Each side of a carrier's control tower needs closing, to keep hands and branches from battery, fuel tank and wiring while the oil cooler's air escapes.

Datum: the foremost lower screw; x rearward, z up.

- M6 threads at (0, 0), (148, 0), (296, 0), (80, 292) and (180, 292), flush with the outside of the tower's tubes. They are tapped in strips that lie from z -17 to 17 and from z 279 to 313.
- The tubes are 30 mm, and their bends have a radius of 60 on the axis. The front one's axis passes (-69, 0) and leans back 4.5°. The rear one's stands at x 361 up to z 60, then leans forward 13.5°. The top one's is at z 325.
- Close down to at least z -25.
- Free opening at least 18,000 mm² a side, no gap over 10 mm wide.
- At most 10 mm may stand out beyond the tubes, screws included.
- Two on a machine, left and right: 120 a year.

All five threads are flush with the tubes, so a flat sheet lies on them and needs no bends. Being flat, it also serves the other side when turned over: one drawing for 120 covers. It is laser-cut from 2 mm S235 and powder coated, with its edges broken on both faces, since either may show.

- The front edge stops 2 behind the front tube, and the top edge ends at the top tube's underside. The rear edge laps 6 past the rear tube's axis and follows its lean.
- The lower edge falls from z -28 in front to -76 behind.
- Two rows of slots, 8 wide and mostly 100 high, lean with the rear tube. The 26 slots open about 19,900 mm².
- The rows lie between the screws, so all the air passes clear of the strips that carry the threads.
- With M6 button heads the cover stands out about 5.

The part in CadQuery (millimetres):

```python
"""Side cover, drawn flat: x rearward, y up (the brief's z). The brief's datum, the foremost lower screw, is at (118, 730)."""

import math
import cadquery as cq


def cos(degrees):
    return math.cos(math.radians(degrees))


def tan(degrees):
    return math.tan(math.radians(degrees))


CLEAR = {6: 6.6, 8: 9, 10: 11, 12: 13, 16: 17}
HOOP_R = 60
TOWER_X, TOWER_Z, TOWER_LEAN, HOOP_TOP = 26, 432, 4.5, 1055
SLANT_X = 415
SLANT_LEAN = 13.5
SLANT_END_Z = 790


def front_x(z):
    return TOWER_X + (z - TOWER_Z) * tan(TOWER_LEAN)


def slant_x(z):
    return SLANT_X + (HOOP_TOP - z) * tan(SLANT_LEAN)


HOOP_BACK_X = slant_x(SLANT_END_Z)
SIDE_COVER_T = 2
SIDE_COVER_TOP = 1040
SIDE_COVER_LOW = (702, 654)
COVER_SCREWS_TOP, COVER_SCREWS_LOW = ((198, 1022), (298, 1022)), ((118, 730), (266, 730), (414, 730))
LOUVRE_W, LOUVRE_H, LOUVRE_PITCH, LOUVRE_SHORT = 8, 100, 23.5, 34
LOUVRE_ROWS = ((154, 895, 11), (141, 762, 13))  # foot of the first long slot, count


def outline(points, corners=()):
    """A closed outline; corners: (index, radius) of those that are rounded."""
    plate = cq.Workplane("XY").polyline(points).close().extrude(SIDE_COVER_T / 2, both=True)
    for k, radius in corners:
        plate = plate.edges("|Z").edges(cq.selectors.NearestToPointSelector((*points[k], 0))).fillet(radius)
    return plate


(front_low, back_low), gap, lap = SIDE_COVER_LOW, 17, 6
cover = outline(
    [
        (front_x(front_low) + gap, front_low),
        (HOOP_BACK_X + lap, back_low),
        (HOOP_BACK_X + lap, SLANT_END_Z),
        (slant_x(SIDE_COVER_TOP) + lap, SIDE_COVER_TOP),
        (front_x(SIDE_COVER_TOP) + gap, SIDE_COVER_TOP),
    ],
    [(0, 3), (1, 3), (2, HOOP_R), (3, 45), (4, 45)],
)
for x, z, count in LOUVRE_ROWS:
    for high, places in ((LOUVRE_SHORT, [-1]), (LOUVRE_H, range(count))):
        cover = (
            cover.pushPoints([(x + k * LOUVRE_PITCH - high / 2 * tan(SLANT_LEAN), z + high / 2) for k in places])
            .slot2D(high / cos(SLANT_LEAN), LOUVRE_W, 90 + SLANT_LEAN)
            .cutThruAll()
        )
cover = cover.pushPoints([*COVER_SCREWS_TOP, *COVER_SCREWS_LOW]).circle(CLEAR[6] / 2).cutThruAll()

result = cover
```
